Lid for the treat hopper of a pet robot. A person opens it with one fingertip; a pet should not. Datum: floor under the robot's axle; x to the tail, z up.

- Outer wall: rim z=96.5, mouth radius 79 about x=53.5, hollow front of radius 131.8 about x=-113.2. Slots in the front at y=±27, 8.6 wide, z=92–94. Inside, a shelf of inner radius 76.3, z=86.4–88, with free room beneath. Six flat recesses in the mouth take the lid's tabs: 11°, 40° and 109° either side of the tail, 13.6 wide, 79.25 out from x=53.5, open upward from z=91.3.
- Hopper: mouth radius 68.2 about x=59, hollow front of radius 134.5 about x=-113.2, rim top z=89.6; notches pass the shelf's edge 74.5° either side of the tail.
- Hood inside the hopper: top z=92.4, |y| up to 47, x up to 51. The lid keeps it down.
- A soft ring seals lid to hopper mouth and drags with 5 N.
- A crescent grip, radius 14 to 19 about x=126, seats at z=93.

It must hold against about 10 N and bear 30 N from above. Stay below z=100. 50,000 a year.

The lid hooks in at the front and snaps at the sides, so it needs no hinge or latch. ABS gives the snap arms their spring and a good visible surface.

Two ramped barbs enter the front slots, and the lid tilts out of them. At each side an arm 8 mm wide and about 1 mm thick reaches under the shelf. Its barb bends it by 0.55 mm over nearly 9 mm, a strain of about 1.1%, and a 30° ramp lets it go when pulled.

A plug of radius 64.2 mm leaves 4 mm round it for the seal, which lugs keep on. Eight thin feet stand on the hopper's rim and carry a leaning pet, so the seal doesn't. The underside passes 0.2 mm over the hood and keeps it from rising.

The top is 2.6 mm thick and slightly dished. At the rear a recess takes the grip, with a pit under it for the fingertip. A 1.2 mm vent lets air through, so the sealed lid doesn't fight back.

CAD program (CadQuery, mm):

```python
"""Lid."""

import math
import cadquery as cq

WALL = 1.8
THIN = 1.6
DRAFT = 0.6
GATE_ROOM = 0.55
DRUM_X = 53.5
DRUM_R = 84
FRONT_X = 16.8
FRONT_R = 130
LID_T = 2.6
HOPPER_T = 2.2
MOUTH_R, SHELF_Z, SHELF_R = 78.9, 88, 76.3
LID_Z, LID_DISH_Z, LID_EDGE_Z, LID_TABS, LID_SLOT_Y, LID_SLOT_Z = 97, 95.2, 91.6, (11, 40, 109), 27, 92.2
LID_RIM_R, LID_RIM_INSET = MOUTH_R - 3.2, WALL + 3.2
FINGER_X, FINGER_R, GRIP_R, GRIP_Z, GRIP_LIP = 126, 19, 14, 93, 3.5
VENT_X, VENT_D = 119, 1.2  # lets the air by as the sealed lid goes on and off
LATCH_WAY, LATCH_W, LATCH_T, LATCH_BARB, LATCH_RAMP = 74.5, 8, 1, 0.55, 30  # two snap arms hold the lid with about 10 N
BOWL_R, BOWL_INSET, PLUG_GAP, PLUG_Z = 68.2, WALL + 0.5 + HOPPER_T, 4, 86  # the hopper's mouth, and the lid's plug in it
PLUG_R, PLUG_INSET = BOWL_R - PLUG_GAP, BOWL_INSET + PLUG_GAP
SEAL_Z = PLUG_Z + 0.8
SEAL_LUG = 7.5
LID_FOOT_Y = 13
CUP_X = 59


def tan(degrees):
    return math.tan(math.radians(degrees))


def box(x0, x1, y0, y1, z0, z1):
    return cq.Workplane("XY", origin=(x0, y0, z0)).box(x1 - x0, y1 - y0, z1 - z0, centered=False)


def turned(*profile):
    """An (r, z) profile turned about z."""
    return cq.Workplane("XZ").polyline(profile).close().revolve(360, (0, 0, 0), (0, 1, 0))


def post(d, root, tip, draft=DRAFT):
    """A drafted boss or core pin, d across at its tip."""
    return turned((0, root), (d / 2 + abs(tip - root) * tan(draft), root), (d / 2, tip), (0, tip))


def block(x0, x1, y0, y1, root, tip, plane="XY"):
    """A drafted rib, pad or pocket with these sizes at its tip."""
    grow = abs(tip - root) * tan(DRAFT)
    return (
        cq.Workplane(plane)
        .workplane(offset=root)
        .center((x0 + x1) / 2, (y0 + y1) / 2)
        .rect(x1 - x0 + 2 * grow, y1 - y0 + 2 * grow)
        .extrude(tip - root, taper=DRAFT)
    )


def half_turn(solid, x):
    """Turned half round about z, then moved to x."""
    return solid.rotate((0, 0, 0), (0, 0, 1), 180).translate((x, 0, 0))


def module_form(r, inset, root, tip, x=DRUM_X):
    """The module's round plan with its hollow front: radius r at the root, drafted toward the tip."""
    lean = abs(tip - root) * tan(DRAFT)
    drum = half_turn(post(2 * (r - lean), root, tip), x)
    return drum.cut(half_turn(post(2 * (FRONT_R + inset), tip, root), FRONT_X - FRONT_R))


def gate_flat(r, z):
    """Beyond the flat at the tail that keeps a gate's vestige clear of the module's wall, whose inner radius is r at the height z."""
    plane = cq.Plane((DRUM_X + r - GATE_ROOM, 0, z), (0, 1, 0), (1, 0, tan(DRAFT)))
    return cq.Workplane(plane).rect(200, 200).extrude(20)


def lid_tabs(r0, r1, half, root, tip):
    tab = block(r0, r1, -half, half, root, tip)
    tabs = cq.Workplane("XY")
    for angle in LID_TABS:
        for side in (-1, 1):
            tabs = tabs.union(tab.rotate((0, 0, 0), (0, 0, 1), side * angle).translate((DRUM_X, 0, 0)))
    return tabs


def on_front(feature, y):
    """A feature of the module's hollow front, swung from the middle to y."""
    x = FRONT_X - FRONT_R
    return feature.rotate((x, 0, 0), (x, 0, 1), math.degrees(math.asin(y / FRONT_R)))


def plug_form(grow, root, tip):
    """The lid's plug, grown all round."""
    return module_form(PLUG_R + grow, PLUG_INSET - grow, root, tip, CUP_X)


def seal_lugs(reach, root, tip):
    """Where the lid's plug has a groove for the seal: at the rear, left, front and right."""
    faces = [PLUG_R, PLUG_R, CUP_X - FRONT_X - PLUG_INSET, PLUG_R]
    lugs = cq.Workplane("XY")
    for k, r in enumerate(faces):
        lug = block(r - 4, reach, -SEAL_LUG, SEAL_LUG, root, tip)
        lugs = lugs.union(lug.rotate((0, 0, 0), (0, 0, 1), -90 * k).translate((CUP_X, 0, 0)))
    return lugs


def finger_hollows(grow):
    """The grip's seat, the finger recess, and its pit inside the plug; grown by a wall, they are the lid's underside."""
    rim = module_form(LID_RIM_R + grow * 1.15, LID_RIM_INSET, LID_Z + 1, SHELF_Z)
    seat = post(2 * (FINGER_R + grow), LID_Z + 1, GRIP_Z - grow * 0.75, 1).translate((FINGER_X, 0, 0))
    pit = post(2 * (GRIP_R + GRIP_LIP + grow), LID_Z + 1, PLUG_Z + THIN - grow, 1).translate((FINGER_X, 0, 0))
    return [
        seat.intersect(rim),
        pit.intersect(rim).intersect(box(0, 150, -50, 50, LID_EDGE_Z - 0.2 - grow, LID_Z + 1)),
        pit.intersect(plug_form(grow - THIN - 0.05, LID_Z + 1, PLUG_Z - 1)),
    ]


def latch_x():
    return DRUM_X + (SHELF_R - LATCH_T / 2) * math.cos(math.radians(LATCH_WAY))


def latch_room():
    """Outside the right snap arm, up to the lid's top: a notch in the skirt."""
    x, half = latch_x(), LATCH_W / 2 + 0.6
    notch = block(PLUG_Z - 4, LID_Z - LID_T + 0.2, x - half, x + half, DRUM_R + 20, PLUG_R + 4, plane="ZX")
    return notch.cut(cq.Workplane("XY", origin=(DRUM_X, 0, 0)).circle(SHELF_R - 0.2).extrude(LID_Z))


def lid_latch():
    """The right snap arm, whose ramped barb catches under the wall's shelf."""
    r, tip, catch = SHELF_R - 0.2, SHELF_R + LATCH_BARB, SHELF_Z - THIN - 0.05
    crest = catch - LATCH_BARB / tan(LATCH_RAMP)
    side = [
        (r - LATCH_T - 0.1, LID_DISH_Z),
        (r, LID_DISH_Z),
        (r, catch + 0.2 / tan(LATCH_RAMP)),
        (tip, crest),
        (tip, crest - 0.3),
        (r, crest - 1.8),
        (r - LATCH_T + 0.05, crest - 1.8),
    ]
    x = latch_x()
    arm = block(x - LATCH_W / 2, x + LATCH_W / 2, 0, DRUM_R, LID_DISH_Z, PLUG_Z - 4)
    return turned(*side).translate((DRUM_X, 0, 0)).intersect(arm)


flange, under = SHELF_Z + THIN, LID_DISH_Z - LID_T
plug, pan = plug_form(0.1, LID_DISH_Z - 0.5, PLUG_Z), finger_hollows(THIN)

dish = turned((0, LID_DISH_Z), (LID_RIM_R - 3, LID_DISH_Z), (LID_RIM_R, LID_Z), (0, LID_Z)).translate((DRUM_X, 0, 0))
dish_front = turned(
    (0, LID_DISH_Z), (FRONT_R + LID_RIM_INSET + 3, LID_DISH_Z), (FRONT_R + LID_RIM_INSET, LID_Z), (0, LID_Z)
)
dish = dish.cut(half_turn(dish_front, FRONT_X - FRONT_R))

room = plug_form(-1.6, PLUG_Z, under)
trough = module_form(MOUTH_R - 1.8, WALL + 1.7, LID_EDGE_Z, LID_Z - LID_T)
trough = trough.cut(dish.translate((0, 0, -LID_T))).cut(plug)
for hollow in pan:
    room = room.cut(hollow)
    trough = trough.cut(hollow)

lugs = (
    seal_lugs(DRUM_R, under + 0.5, PLUG_Z)
    .intersect(plug_form(0.9, under + 0.5, PLUG_Z))
    .cut(box(0, 150, -90, 90, SEAL_Z, flange))
)

part = module_form(MOUTH_R - 0.2, WALL + 0.3, LID_EDGE_Z, LID_Z).faces(">Z").edges().fillet(0.6)
part = (
    part.union(plug)
    .union(pan[1].intersect(box(0, 150, -50, 50, PLUG_Z, LID_EDGE_Z)))
    .union(lid_tabs(MOUTH_R - 1.4, MOUTH_R + 0.15, 5.5, LID_EDGE_Z, LID_DISH_Z))
)
barb = (
    cq.Workplane("XZ", origin=(FRONT_X + WALL + 0.4, 0, LID_SLOT_Z))
    .polyline([(1, 0), (-0.1, 0), (-1.15, 0.7), (-1.15, 1.1), (-0.1, 1.65), (1, 1.65)])
    .close()
    .extrude(4, both=True)
)  # ramped on top, so that the lid tilts out of the slots
for y in (-LID_SLOT_Y, LID_SLOT_Y):
    part = part.union(on_front(barb, y))
part = part.cut(trough).cut(latch_room().mirror("XZ", union=True))

# feet that stand on the hopper's flange, all of them behind the barbs; lugs that keep the seal on; snap arms
part = (
    part.union(lid_tabs(PLUG_R - 3, MOUTH_R - 0.6, 0.5, LID_DISH_Z - 0.5, flange))
    .union(lugs)
    .union(lid_latch().mirror("XZ", union=True))
)
foot = block(FRONT_X + WALL + 0.7, FRONT_X + PLUG_INSET + 0.7, -0.5, 0.5, LID_DISH_Z - 0.5, flange)
for y in (-LID_FOOT_Y, LID_FOOT_Y):
    part = part.union(on_front(foot, y))

vent = post(VENT_D, PLUG_Z + THIN + 1, PLUG_Z - 1, 2).translate((VENT_X, 0, 0))
for hollow in [dish, *finger_hollows(0), room, vent]:
    part = part.cut(hollow)
part = part.cut(gate_flat(MOUTH_R + 0.05, LID_EDGE_Z))  # a flat of 0.3 on the rim

result = part
```
